Background: a four-wheel lawn robot has its motors in pairs at both ends, under a deck. One long piece ties the two ends together below and guides the motor leads. Datum: midway between the axles at ground level, x aft.

- It bolts up against motor brackets whose undersides are at z 70 and which start at x ±71 and run outward, with 2.9 mm tapping screws at x ±77, y ±12.
- Motors 25 mm in diameter lie across at x ±101, z 56.
- Eight leads of 1.6 mm come down near x 22 and run to the motors' inner ends at y ±5, z 66, four each way.
- A carrier is overhead at z 83 from x -71 to -60; a wooden block at z 72 from x 67 aft.
- Keep at least 55 mm above the ground.
- Pull along its length: 17 N, all the tyres can grip.
- Wet grass brushes it, and water must not stand in it.
- Quantity: one a year.

Strength hardly matters here. The slimmest section, where the rear tongue begins, has about 110 mm², so 17 N gives 0.15 MPa. Guiding the leads shapes the part: a PETG trough, printed open side up.

It is 168 mm long and 34 mm wide, with its underside at z 62. The floor is 2.4 mm and the walls 2.5 mm. Three ribs cross the trough, each with two slots 5 x 4 mm at floor level, one per side at y ±5. The leads are threaded through and can't rise or hang out. The slots are narrow enough to bridge in printing.

Both ends drop to tongues 8 mm high that fit under the brackets. A 14 mm channel through each tongue lets the leads out to the motors and leaves 10 mm of material on either side for the screws. The trough is 20 mm deep towards the front, which clears the carrier by 1 mm, and 11 mm behind. Four 4 mm holes drain it.

The part in build123d (millimetres):

```python
"""Spine. A trough; a tongue at each end lies under the motor brackets.

Origin midway between the axles, in the spine's underside, 62 above the ground; x aft, z up.
"""

from build123d import *

BASE = (Align.CENTER, Align.CENTER, Align.MIN)
SIDES = (-1, 1)
M3_CLEAR = 3.4
WHEELBASE = 202
TYRE_D = 112
AXLE_Z = TYRE_D / 2
GEARBOX_L = 25
CAN_L = 31
MOTOR_CAP_L = 6
MOTOR_L = GEARBOX_L + CAN_L + MOTOR_CAP_L
MOTOR_FACE = MOTOR_L + 2  # the caps of a pair stand 4 apart
BRACKET_T = 2
BRACKET_RISE = 14
FLANGE_W = 60
BRACKET_SCREW_X, BRACKET_SCREW_Y = 24, (12, 28)
BLOCK_UNDER = AXLE_Z + BRACKET_RISE + BRACKET_T
BLOCK_FRONT = 60
FRONT, REAR = -WHEELBASE / 2, WHEELBASE / 2
SPINE_SCREWS = [(e * (REAR - BRACKET_SCREW_X), s * BRACKET_SCREW_Y[0]) for e in SIDES for s in SIDES]
SPINE_W, SPINE_UNDER, SPINE_DEEP, SPINE_SLIM = 34, 62, 20, 11
SPINE_STEP, SPINE_END = -33, 84
TROUGH_W, TROUGH_FLOOR, TROUGH_L, TROUGH_MOUTH = 29, 2.4, 130, 14  # the motors' leads lie in the spine, clear of the grass
RIB_X, RIB_T, RIB_WAY, DRAIN_X, DRAIN_D = (-45, 4, 40), 2.4, (5, 4), (-55, -20, 22, 52), 4
LEAD_LANE = MOTOR_FACE - MOTOR_L + MOTOR_CAP_L / 2


def section(*points, plane=Plane.XZ):
    """A closed outline; on the XZ plane its points are (x, z)."""
    with BuildSketch(plane) as outline:
        with BuildLine():
            Polyline(*points, close=True)
        make_face()
    return outline.sketch


tongue, shoulder = BLOCK_UNDER - BRACKET_T - SPINE_UNDER, FRONT + FLANGE_W / 2 + 1
with BuildPart() as spine:
    extrude(section((-SPINE_END, 0), (SPINE_END, 0), (SPINE_END, tongue), (BLOCK_FRONT, tongue), (BLOCK_FRONT - 6, SPINE_SLIM), (SPINE_STEP + 1, SPINE_SLIM),
                    (SPINE_STEP, SPINE_DEEP), (shoulder, SPINE_DEEP), (shoulder, tongue), (-SPINE_END, tongue)), SPINE_W / 2, both=True)
    fillet([edge for edge in spine.edges().filter_by(Axis.Z) if edge.center().Z < tongue], 3)
    with BuildSketch(Plane.XY.offset(TROUGH_FLOOR)):
        RectangleRounded(TROUGH_L, TROUGH_W, 3)
        with Locations(*[(x, 0) for x in RIB_X]):
            Rectangle(RIB_T, TROUGH_W, mode=Mode.SUBTRACT)
        with GridLocations(2 * SPINE_END, 1, 2, 1):
            Rectangle(2 * SPINE_END - TROUGH_L + 2, TROUGH_MOUTH)
    extrude(amount=SPINE_DEEP, mode=Mode.SUBTRACT)
    with Locations(*[(x, s * LEAD_LANE, TROUGH_FLOOR) for x in RIB_X for s in SIDES]):
        Box(RIB_T, *RIB_WAY, align=BASE, mode=Mode.SUBTRACT)  # the ribs hold the leads down
    with Locations(*[(x, 0) for x in DRAIN_X]):
        Hole(DRAIN_D / 2)
    with Locations(*SPINE_SCREWS):
        Hole(M3_CLEAR / 2)

result = spine.part
```
